An ultrasonic sensor looks forward through the skin of a robotic mower. It needs a holder that keeps the skin from ringing with it.

- Skin: 4.2 mm thick, with a 19 mm hole in a flat 25 mm wide. Toward the mower's middle the flat ends 11.7 mm from the hole's axis, and the skin curves forward from there with a radius of 9 mm. Datum: the outer face.
- Sensor: 14.2 mm across for 9 mm behind the datum, then 17 mm across for 11 mm more. Its sounding face lies 1 mm in front of the datum. It is pushed in from behind.
- The sound must leave freely, and the sensor must survive a brush with a hedge.
- Fitted by hand, without tools or glue; hosed down and in full sun.
- 60,000 a year.

Soft rubber does three jobs at once here: it holds, seals and damps. EPDM stands sun and water for years.

The sleeve is pushed in from the front. A barb 20.8 mm across squeezes through the 19 mm hole and opens behind the skin. A flange 25 mm across stays outside, and the neck between them is 0.2 mm larger than the hole, so it seals. On one side the flange laps 0.9 mm onto the curve beside the flat, which has risen less than 0.1 mm there; the rubber takes that up.

The bore is 13.6 mm for a 14.2 mm sensor, which grips it all round. The sleeve ends 9 mm behind the outer face, where the sensor's wider body stops against it; that sets the depth. Once the sensor is in, the barb can't fold inward and the sleeve stays put.

In front, the flange stands 3.2 mm proud and opens like a short horn from 13.6 to 20.4 mm. It shields the sounding face, which lies 2.2 mm deeper, and leaves the beam free. The part is round and is pressed in a two-part mould, then stripped over its barb.

The part in build123d (millimetres):

```python
"""Sonar sleeve."""

import functools
import math
from build123d import *

SHELL_WALL = 4.2  # thickness of the skin that the sleeve sits in
SONAR_HOLE = 19


def outline(corners, z=0.0, grow=0.0):
    """A closed outline at height z through corners (x, y) or (x, y, radius), grown all round by grow."""
    spots = [Vector(c[0], c[1], z) for c in corners]
    sense = math.copysign(1, sum(a.cross(b).Z for a, b in zip(spots, spots[1:] + spots[:1])))
    ends, arcs = [], []
    for k, here in enumerate(spots):
        come, go = (here - spots[k - 1]).normalized(), (spots[(k + 1) % len(spots)] - here).normalized()
        out = Vector(come.Y + go.Y, -come.X - go.X, 0) * (sense / (1 + come.dot(go)))
        here, turn = here + out * grow, math.atan2(come.cross(go).Z, come.dot(go))
        radius = max(corners[k][2] + grow * sense * math.copysign(1, turn), 0.3) if corners[k][2:] and corners[k][2] else 0
        reach = radius * math.tan(abs(turn) / 2)
        ends.append((here - come * reach, here + go * reach))
        arcs.append([Edge.make_tangent_arc(ends[-1][0], come, ends[-1][1])] if radius else [])
    edges = []
    for k, (_, leave) in enumerate(ends):
        arrive = ends[(k + 1) % len(ends)][0]
        edges += arcs[k] + ([Edge.make_line(leave, arrive)] if (arrive - leave).length > 1e-4 else [])
    return Wire(edges)


def turned(profile, x=0.0, y=0.0, arc=360):
    """The outline (r, z) or (r, z, radius) revolved about the upright through x, y."""
    return Pos(x, y, 0) * Solid.revolve(Plane.XZ * Face(outline(profile)), arc, Axis.Z)


@functools.cache
def make_sonar_sleeve():
    bore = SONAR_HOLE / 2
    with BuildPart() as sleeve:
        add(turned([(6.8, -9), (bore - 0.6, -9), (bore + 0.9, -SHELL_WALL - 1.8), (bore + 0.9, -SHELL_WALL - 0.4), (bore + 0.1, -SHELL_WALL - 0.2), (bore + 0.1, 0), (12.6, 0),
            (12.6, 3.2, 1.2), (10.2, 3.2, 0.6), (6.8, 0.6)]))
    return sleeve.part


result = make_sonar_sleeve()
```
